- Ends the travel of a linear stage at each end of both guide rails, and keeps the rail's loose cover strip from sliding out.
- 400 a year.
- Datum: the rail's seat, on its centreline.
- Rail end: 15 wide, 16.3 high with the strip, one M4 thread 10 up. The base's floor runs on under and past the rail's end, and so does the 1.6 high ledge that the rail's outer side lies against.
- What hits it: a runner block's steel wiper, which spans 16.4 to 23 up over the rail. Its two small screws stand out 2.3, at ±12.8, and must pass freely; their washers are 5.1 across.
- Load: 335 N along the rail, half the drive's thrust, if both rails' stops touch together; also a slow homing run at 20 mm/s. Fast moves are stopped elsewhere.
- It must not turn on its single screw.

A flat plate on the rail's end does both jobs, so it is laser cut from 3 mm C45, tumbled and blackened. It needs no bend and no machining.

It reaches 21.5 mm above the rail's seat. That covers the strip's end and gives the wiper 5.1 mm of height to meet. Its width is the rail's 15 mm, which passes well between the wiper's screws. The foot ends 0.2 mm above the floor, so the floor stops the plate from turning on its one screw. The foot's two corners are chamfered to make room for the ledge, which lies to the left of some stops and to the right of others.

The weakest section is at the 4.5 mm hole. With 335 N at the very top edge, the stress there is 335 × 11.5 / (10.5 × 3² / 6) = 245 MPa, below C45's yield. Touching alone, it would take double and could bend. It has no buffer and isn't meant for a crash.

The model, in FreeCAD:

```python
"""Rail stop. About its screw; it ends the travel and keeps the cover strip on."""

import FreeCAD as App
import Part
from FreeCAD import Vector

CLEARANCE = {2.5: 2.7, 4: 4.5, 5: 5.5, 6: 6.6}
RAIL_W = 15
STOP_H, STOP_T, STOP_M, STOP_SCREW_Z = 21.5, 3, 4, 10
STOP_LIFT = 0.2
STOP_CORNER = 1.5


def chamfered(left, right, low, high, corners):
    """A rectangle's outline, anticlockwise from the lower left, with those chamfers on its corners."""
    a, b, c, d = corners
    points = [(left, low + a), (left + a, low), (right - b, low), (right, low + b), (right, high - c), (right - c, high), (left + d, high), (left, high - d)]
    return list(dict.fromkeys(points))


STOP_OUTLINE = chamfered(-RAIL_W / 2, RAIL_W / 2, STOP_LIFT - STOP_SCREW_Z, STOP_H - STOP_SCREW_Z, (STOP_CORNER, STOP_CORNER, 0, 0))

outline = Part.makePolygon([Vector(x, y, 0) for x, y in STOP_OUTLINE + STOP_OUTLINE[:1]])
stop = Part.Face(outline).extrude(Vector(0, 0, STOP_T))
stop = stop.cut(Part.makeCylinder(CLEARANCE[STOP_M] / 2, STOP_T))

result = stop
Part.show(result)
```
